Two of these side plates, their inner faces 160 mm apart, join a lifting parallelogram to the spray rail that it carries. Give positions from the lower pivot, outward from the ship's side and upward.

- Lower pivot (0, 0): an M10 screw from outside holds a link's rod end, with 10 mm of thread to spare.
- Upper pivot (0, 100): a fixed 12 mm pin.
- Saddle between the plates: M8 screws into its ends at (107.2, -7.2) and (140.7, -25.0).
- The rail lies under the saddle. Its top face runs parallel to the line through those two screws, 10 mm below it, and a carriage slides along the rail.
- A 126 by 60 mm module on one plate: M5 screws at (34, 42) and (68, 42).
- Load: about 20 kg, taken 107 mm out, of which 10 kg (the loaded carriage and a motor at the rail's end) can lie 0.9 m to one side along the rail.
- Salt spray; 24 a year.

All the fixing points lie in one plane, so a flat plate does the job. I laser-cut it from 10 mm 6061-T6, then drill, ream and tap it in a jig, and have it anodised against the salt. The thickness gives the M10 screw its full 10 mm of thread.

The load off to one side puts 98 N x 0.9 / 0.16 = 550 N on one plate, besides its 98 N half of the total. Acting 107 mm out, this becomes a push and pull of 650 x 0.107 / 0.1 = 700 N at its pivots.

The upper hole is reamed to 12 mm for the pin. Both pivots have 15 mm from centre to edge. The lower edge runs parallel to the rail's top face and 1 mm clear of it, so only the saddle bears on the rail.

Every hole goes straight through, so the same plate fits both sides; the module's threads simply stay empty on one.

The part in FreeCAD (millimetres):

```python
"""Head cheek. The origin is the lower pivot; x points toward the ship's side, so outward is -x, and y points up."""

import math
import FreeCAD as App
import Part
from FreeCAD import Vector

CLEAR = {3: 3.4, 4: 4.5, 5: 5.5, 6: 6.6, 8: 9, 10: 11, 12: 13.5, 16: 17.5}  # ISO 273 medium
ARM_TILT = 28
ARM_RISE = 100
RAIL_OUT = 117
RAIL_UP = 9
CHEEK_T = 10
CHEEK_R = 15
LIFT_PIN = 12
MODULE_AT = (-84, 42)
MODULE_HOLES = (16, 50)
SADDLE_T = 20
SADDLE_SCREW = 19
RAIL_V = 50
COS, SIN = math.cos(math.radians(ARM_TILT)), math.sin(math.radians(ARM_TILT))
DOWN = Vector(0, 0, -1)


def outline(points):
    """A flat outline through (x, y, corner radius) points."""
    corners = [Vector(x, y, 0) for x, y, _ in points]
    arcs = []
    for i, p in enumerate(corners):
        r = points[i][2]
        u = (corners[i - 1] - p).normalize()
        v = (corners[(i + 1) % len(corners)] - p).normalize()
        half = u.getAngle(v) / 2
        t = r / math.tan(half)
        middle = p + (u + v).normalize() * (r / math.sin(half) - r)
        arcs.append((p + u * t, middle, p + v * t))
    edges = []
    for i, (start, middle, end) in enumerate(arcs):
        edges.append(Part.LineSegment(arcs[i - 1][2], start).toShape())
        edges.append(Part.Arc(start, middle, end).toShape())
    return Part.Face(Part.Wire(edges))


def slot(x, y, length, width):
    """A flat slot along x, centred on (x, y), with its overall length."""
    r = width / 2
    c = length / 2 - r
    a, b = Vector(x - c, y - r, 0), Vector(x + c, y - r, 0)
    d, e = Vector(x + c, y + r, 0), Vector(x - c, y + r, 0)
    return Part.Face(Part.Wire([
        Part.LineSegment(a, b).toShape(),
        Part.Arc(b, Vector(x + c + r, y, 0), d).toShape(),
        Part.LineSegment(d, e).toShape(),
        Part.Arc(e, Vector(x - c - r, y, 0), a).toShape(),
    ]))


def level(points, z):
    """Places at (x, y) points on one height."""
    return [Vector(x, y, z) for x, y in points]


def drilled(shape, places, d, depth):
    return shape.cut([Part.makeCylinder(d / 2, depth, p, DOWN) for p in places])


def by_rail(u, v):
    """A point of the rail's section, u outward across the rail and v down through it from its middle, as x and y from the lower pivot."""
    return (-(RAIL_OUT + u) * COS + (v - RAIL_UP) * SIN, -(RAIL_OUT + u) * SIN - (v - RAIL_UP) * COS)


SADDLE_V = -RAIL_V / 2 - SADDLE_T / 2
SADDLE_SCREWS = [by_rail(s * SADDLE_SCREW, SADDLE_V) for s in (-1, 1)]
MODULE_SCREWS = [(MODULE_AT[0] + x, MODULE_AT[1]) for x in MODULE_HOLES]

r, foot = CHEEK_R, -RAIL_V / 2 - 1
profile = outline([
    (r, -r, r - 3),
    (r, ARM_RISE + r, r - 3),
    (-r + 3, ARM_RISE + r, r),
    (*by_rail(32, foot - SADDLE_T), 6),
    (*by_rail(32, foot), 5),
    (*by_rail(-70, foot), 14),
    (-r, -r, 10),
])
cheek = profile.extrude(Vector(0, 0, CHEEK_T))
cheek = cheek.cut(slot(-40, 21, 44, 14).extrude(Vector(0, 0, CHEEK_T)))
cheek = drilled(cheek, level([(0, ARM_RISE)], CHEEK_T), LIFT_PIN, CHEEK_T)
cheek = drilled(cheek, level([(0, 0)], CHEEK_T), 10, CHEEK_T)
cheek = drilled(cheek, level(SADDLE_SCREWS, CHEEK_T), CLEAR[8], CHEEK_T)
cheek = drilled(cheek, level(MODULE_SCREWS, CHEEK_T), 5, CHEEK_T)

result = cheek
Part.show(result)
```
